- Clear single-use vessel for 0.6 mL of sample, frozen under a screw cap. Heights run from the code face.
- Cap: lands at 31.0. Plug 6.9 diameter, 4.2 long; two-start round thread, 2 mm lead, 0.3 deep, below a plain collar that ends at 29.8.
- Seal on the cap: 7.4 diameter, lower edge at 30.0, radius 0.1; squeeze it about 0.2.
- Rack: deck at 29.8; wells 8.2 square, narrowing 0.5° a side, at 9 mm pitch. Four keys at the sides' middles, 1.2 wide, start 3.1 from the axis; their 70° ridges start at 3.9 (one) and 3.1 (three) and rise outward at 45°.
- Black code base: fused on below, 0.6 thick at its edge.
- Must drop in at any angle, 0.8 off centre, and resist 70 N mm and 8 N down.
- Water, ethanol, DMSO; -196 to 37 °C.
- 9.6 million a year.

Frozen, the sample fills 0.654 mL. A bore of 6.3 to 5.9 mm with a round bottom gives about 0.69 mL below the plug. The part is moulded in clear medical polypropylene, which stands up to DMSO, with an even 0.8 mm barrel wall.

One unscrewing core forms bore, thread and seat, so they stay in line. The 45° seat narrows from 7.9 to 7.1 mm and squeezes the seal by 0.21 mm. A short 7.1 mm throat below it keeps the cap's collar off the thread. The price is a lip of only 0.35 mm.

The 8.6 mm rim rests on the well's edges. At the bottom a 6 mm foot enters from 1.1 mm off centre. Eight vanes, 0.8 mm wide, pass between the keys and take the torque; their knife ridges let the tube turn itself in.

The foot is hollow round a small gate pip, so the code base fills it and covers the gate.

CAD program (build123d, mm):

```python
"""Tube."""

from math import copysign, radians, sqrt, tan
from build123d import *

DRAFT = 0.5
SLOPE = tan(radians(DRAFT))
WELL = 8.2  # the tube's rim rests on its edges; the lead-in is on the tube, which enters from 1.1 aside
POINT = 70
CAP_D = 8.8
HEAD_H = 2.3
PLUG_L = 4.2
THREAD_D = 6.9
THREAD_DEPTH = 0.3
SEAL_H = 1
COLLAR_H = 0.2  # plain band between seal and thread, on which the seal's mould shuts
CLOSED_L = 33.3
RIM_Z = CLOSED_L - HEAD_H
RIM_D, RIM_H, NECK_D = 8.6, 1.2, 8  # the 9 mm pitch leaves a wall of 0.8, and over 0.5 in the thread's grooves
MOUTH_D, SEAT_DEPTH = 7.9, 0.88  # room for the seal to bulge; the 45 degree seat below squeezes its height by 21%; both are held to 0.03
THROAT_D, COLLAR_PLAY = 7.1, 0.2  # plain bore under the seat, which keeps the cap's collar off the thread
THREAD_Z = RIM_Z - SEAL_H - COLLAR_H - COLLAR_PLAY
BARREL_D, FOOT_D, FOOT_H, SHOULDER_Z, FOOT_BORE, HOLLOW_Z = 7.46, 6, 4, 5.2, 4.8, 1.2
BORE_D = THREAD_D - 2 * THREAD_DEPTH  # 0.69 mL below the plug; the 0.6 mL sample freezes to 0.65
BORE_Z, BOTTOM_R, BOTTOM_Z, BOTTOM_WALL = 5.6, 2.3, 3.6, 0.6  # round bottom, sunk into the foot
VANES, VANE_T, VANE_ROOT = 8, 0.8, 2.9  # rotation lock
CODE_T = 0.6
PIP_D = 1.2
SOLE_D = FOOT_D - 2 * (FOOT_H - CODE_T) * SLOPE


def tooth(radius, root, tip, width):
    """A key or a vane: a radial rib that ends in a knife ridge. The ridge starts at radius and tip, and rises outward at 45 degrees."""
    eaves = tip + copysign(width / 2 / tan(radians(POINT / 2)), root - tip)
    with BuildPart() as rib:
        with BuildSketch(Plane((radius, 0, 0), x_dir=(0, 1, 0), z_dir=(1, 0, -SLOPE))):
            Polygon((0, root), (width / 2 + abs(root - eaves) * SLOPE, root), (width / 2, eaves), (0, tip), align=None)
            mirror(about=Plane.YZ)
        extrude(amount=(WELL / 2 - radius) * sqrt(2), dir=(1, 0, 1))
    return rib.part


vane = tooth(VANE_ROOT, SHOULDER_Z, CODE_T, VANE_T)
seat_end, bore_top = RIM_Z - SEAT_DEPTH, RIM_Z - PLUG_L - THREAD_DEPTH
seat_top, throat_end = seat_end + (MOUTH_D - THROAT_D) / 2, THREAD_Z + (THROAT_D - THREAD_D) / 2
with BuildPart() as tube:
    with BuildSketch(Plane.XZ):  # foot and shoulder; the rest is left full
        Polygon((0, CODE_T), (SOLE_D / 2, CODE_T), (FOOT_D / 2, FOOT_H), (NECK_D / 2, SHOULDER_Z), (CAP_D / 2, RIM_Z - RIM_H),
                (CAP_D / 2, RIM_Z), (0, RIM_Z), align=None)
    revolve(axis=Axis.Z)
    with PolarLocations(0, VANES, 180 / VANES):  # their ridges lead the tube into the well and past its keys
        add(vane)
    with BuildSketch(Plane.XZ):  # barrel and rim; the vanes end flush with the barrel
        Polygon((0, 0), (BARREL_D / 2, 0), (NECK_D / 2, RIM_Z - RIM_H), (RIM_D / 2, RIM_Z - RIM_H), (RIM_D / 2, RIM_Z), (0, RIM_Z), align=None)
    revolve(axis=Axis.Z, mode=Mode.INTERSECT)
    with BuildSketch(Plane.XZ):  # mouth, seat, throat, thread and its run-out, bore and round bottom
        with BuildLine():
            Polyline((0, BOTTOM_Z - BOTTOM_R), (0, RIM_Z), (MOUTH_D / 2, RIM_Z), (MOUTH_D / 2, seat_top),
                     (THROAT_D / 2, seat_end), (THROAT_D / 2, throat_end), (THREAD_D / 2, THREAD_Z),
                     (THREAD_D / 2, RIM_Z - PLUG_L), (BORE_D / 2, bore_top), (BORE_D / 2 - (bore_top - BORE_Z) * SLOPE, BORE_Z), (BOTTOM_R, BOTTOM_Z))
            CenterArc((0, BOTTOM_Z), BOTTOM_R, -90, 90)
        make_face()
    revolve(axis=Axis.Z, mode=Mode.SUBTRACT)
    with BuildSketch(Plane.XZ):  # hollow foot, round the gate's pip
        with Locations((PIP_D / 2, 0)):
            Rectangle((FOOT_BORE - PIP_D) / 2, HOLLOW_Z, align=Align.MIN)
        with Locations((0, BOTTOM_Z)):
            Circle(BOTTOM_R + BOTTOM_WALL, mode=Mode.SUBTRACT)
    revolve(axis=Axis.Z, mode=Mode.SUBTRACT)

result = tube.part
```
